A toy rover passes motion from one small water cylinder to an equal one through a hose. This is the cylinder body; 200,000 are needed a year.

- The child must see the piston and the water.
- Pressure reaches 5 bar when the arms are held.
- The piston has guide discs of 7.45 mm and a rubber seal whose lips are 8.2 mm when free. It is 15.5 mm long, strokes 19.4 mm and needs about 3 mm to spare at each end.
- The body pivots in two facing 4.55 mm seats, 23 mm apart and at least 3.9 mm deep, behind the piston's travel.
- A soft hose of 2.5 mm bore pushes on at the rear.
- At the mouth a clip-on collar of 10.05 mm bore holds the piston in. It has a window on top, 2.6 mm wide, from 1.4 to 4.2 mm behind the mouth, by which it must be held.

Clear polycarbonate shows the water and carries the pressure easily. A 7.6 mm bore gives the guide discs 0.15 mm of play and squeezes the seal's lips by 0.6 mm. In a 10 mm body that leaves a 1.2 mm wall, where 5 bar gives 0.5 × 3.8 / 1.2 = 1.6 MPa.

The bore's length is a sum: 15.5 of piston, 19.4 of stroke and twice 3.3 to spare make 41.5 mm. A 0.5 mm lead-in gathers the seal's lip.

The trunnions stand 4 mm behind the bore's end, in solid material. They are 7 mm thick out to the seats and 4.35 mm inside them. A 2 mm core thins each one and stops 1.6 mm short of the 1.2 mm waterway.

The 3 mm nipple has a 3.5 mm barb that stretches the hose. A lug near the mouth fills the collar's window.

The mould parts through the trunnions; slides draw the bore, the waterway and both cores.

The part in CadQuery (millimetres):

```python
"""Barrel. The origin is on the trunnions' axis, in the middle; the mouth is at Y = -45.5, and Z points up, to the lug."""

import math
import cadquery as cq

DRAFT = 1
FIT_DRAFT = 0.6
WALL = 1.6
HOLE = 4.5
PLAY = 0.2
RUN = 0.15
AXLE = HOLE - RUN
CORE_D = 2  # the core in each trunnion
TOWER_X = 11.5
TOWER_FACE_X = 17
BARREL_D, BORE, BARREL_L, BORE_END = 10, 7.6, 45.5, 4
BORE_LEAD_IN = 0.5  # gathers the seal cap's front lip
TRUNNION_D, TRUNNION_X, TRUNNION_END = 7, TOWER_X - PLAY, TOWER_FACE_X - WALL - PLAY
NIPPLE_D, NIPPLE_FROM, NIPPLE_TO, WATERWAY = 3, 5.5, 11.5, 1.2
HOSE_BARB_D, HOSE_BARB_L = 3.5, 2.4  # stretches the tube's 2.5 mm bore
LUG_W, LUG_FROM, LUG_L = 2.4, 1.5, 2.6
GUIDE_D = 12.6
TUBE_BORE = 2.5

r, mouth, barb = BARREL_D / 2, -BARREL_L, NIPPLE_TO - HOSE_BARB_L
shoulder = -BORE_END + 1.4

barrel = (
    cq.Workplane("XY")
    .polyline([
        (0, mouth), (BORE / 2, mouth), (r, mouth + 0.05), (r, shoulder), (2.4, 0), (2.3, NIPPLE_FROM - 0.1),
        (NIPPLE_D / 2, NIPPLE_FROM), (NIPPLE_D / 2, barb - 0.05), (HOSE_BARB_D / 2, barb), (TUBE_BORE / 2, NIPPLE_TO), (0, NIPPLE_TO),
    ])
    .close()
    .revolve(360, (0, 0, 0), (0, 1, 0))
    .edges(cq.selectors.BoxSelector((-1, shoulder - 0.1, -1), (1, shoulder + 0.1, 1)))
    .fillet(1.5)
)

trunnion = (
    cq.Workplane("XY")
    .polyline([
        (0, 0), (0, TRUNNION_D / 2), (TRUNNION_X - 0.1, TRUNNION_D / 2), (TRUNNION_X, AXLE / 2), (TRUNNION_END - 0.2, AXLE / 2),
        (TRUNNION_END, AXLE / 2 - 0.2), (TRUNNION_END, 0),
    ])
    .close()
    .revolve(360, (0, 0, 0), (1, 0, 0))
)
barrel = barrel.union(trunnion).union(trunnion.mirror("YZ"))

core_tip = CORE_D / 2 - (TRUNNION_END - 2.2) * math.tan(math.radians(FIT_DRAFT))
core = (
    cq.Workplane("XY")
    .polyline([(TRUNNION_END, 0), (TRUNNION_END, CORE_D / 2), (2.2, core_tip), (2.2, 0)])
    .close()
    .revolve(360, (0, 0, 0), (1, 0, 0))
)
barrel = barrel.cut(core).cut(core.mirror("YZ"))

lug = (
    cq.Workplane("XY", origin=(0, mouth + LUG_FROM + LUG_L / 2, r - 0.5))
    .rect(LUG_W, LUG_L)
    .extrude(GUIDE_D / 2 - (r - 0.5), taper=DRAFT)
)
barrel = barrel.union(lug)

bore = (
    cq.Workplane("XY")
    .polyline([
        (0, mouth), (BORE / 2 + BORE_LEAD_IN, mouth), (BORE / 2, mouth + BORE_LEAD_IN), (BORE / 2, -BORE_END), (0, -BORE_END),
    ])
    .close()
    .revolve(360, (0, 0, 0), (0, 1, 0))
)
waterway = cq.Workplane("XZ", origin=(0, NIPPLE_TO, 0)).circle(WATERWAY / 2).extrude(NIPPLE_TO + BORE_END)

result = barrel.cut(bore).cut(waterway)
```
